- Joins a lifting screen to the carriage of the air cylinder that raises it. Each screen has a cylinder at either end.
- Datum: the lower of the carriage's two M8 threads. The other is 80 mm above it.
- The screen's upright, a 40 mm square tube, has its near face 27 mm to one side of the threads. It ends 105 mm above the datum, under the screen's top rail.
- The two cylinders never move quite in step, so the joint must yield a little. Flanged rubber bushes for 16 mm holes are given; each has a steel sleeve for the M8 screw.
- A cylinder pushes with up to 754 N.
- Two screens per cell, 40 cells a year: 160 pieces.

A small flat plate welded by one edge to the screen is all this needs, so it is laser-cut from S235.

Two 16 mm holes, 80 mm apart, take the rubber bushes. The rubber sets the thickness. With 8 mm of plate, the full push gives 754 / (2 × 16 × 8) = 2.9 MPa on the bushes. A 3 mm plate would press them with 7.9 MPa and could cut into them.

The plate is 47 mm wide. It reaches the 27 mm to the upright and 20 mm past the holes' line on the other side. Its height must surround both holes and stay on the upright. A plate 135 mm high would end 115 mm above the datum, 10 mm past the upright's end, and the weld bead under the top rail would hold its edge off. So it is 120 mm high: it ends 5 mm below that seam and still reaches 20 mm past the upper hole. The weld is barely loaded: 754 × 27 / (8 × 120² / 6) = 1.1 MPa. The two free corners are rounded to 6 mm, and the welded edge is left square. It is powder coated with the screen.

The part in OpenSCAD (millimetres):

```openscad
// Screen lug. Its x = 0 lies on the carriage's middle, and y is the height above the floor with the screen down: the datum, the lower thread, is at y = 1005.

$fn = 96;
eps = 0.01;

POST_SIDE = 50;
POST_ROWS = [400, 950, 1300, 1550, 1900, 2150];
SCREEN_TOP = 1150;
SCREEN_TUBE = 40;
CYLINDER_SIDE = 44;
CYLINDER_BLOCK = 50;
CYLINDER_CARRIAGE = 150;

CYLINDER_X = -(POST_SIDE + CYLINDER_SIDE) / 2;
CARRIAGE_LOW = POST_ROWS[1] + CYLINDER_BLOCK / 2;
CARRIAGE_SCREWS = [for (z = [-45, 35]) CARRIAGE_LOW + CYLINDER_CARRIAGE / 2 + z];  // heights

// it floats on rubber bushes, and ends 5 below the seam under the top rail
LUG_THICK = 8;
LUG_LOW = CARRIAGE_LOW + 10;
LUG_TOP = SCREEN_TOP - SCREEN_TUBE - 5;
LUG_HOLE = 16;
LUG_LEFT = -20;
LUG_CORNER = 6;

reach = -CYLINDER_X - SCREEN_TUBE / 2;

// Square corners at the reach, rounded ones at the free side.
module outline() {
    hull() {
        translate([0, LUG_LOW])
            square([reach, LUG_TOP - LUG_LOW]);
        for (y = [LUG_LOW + LUG_CORNER, LUG_TOP - LUG_CORNER])
            translate([LUG_LEFT + LUG_CORNER, y])
                circle(r = LUG_CORNER);
    }
}

difference() {
    linear_extrude(height = LUG_THICK)
        outline();
    for (y = CARRIAGE_SCREWS)
        translate([0, y, -eps])
            cylinder(d = LUG_HOLE, h = LUG_THICK + 2 * eps);
}
```
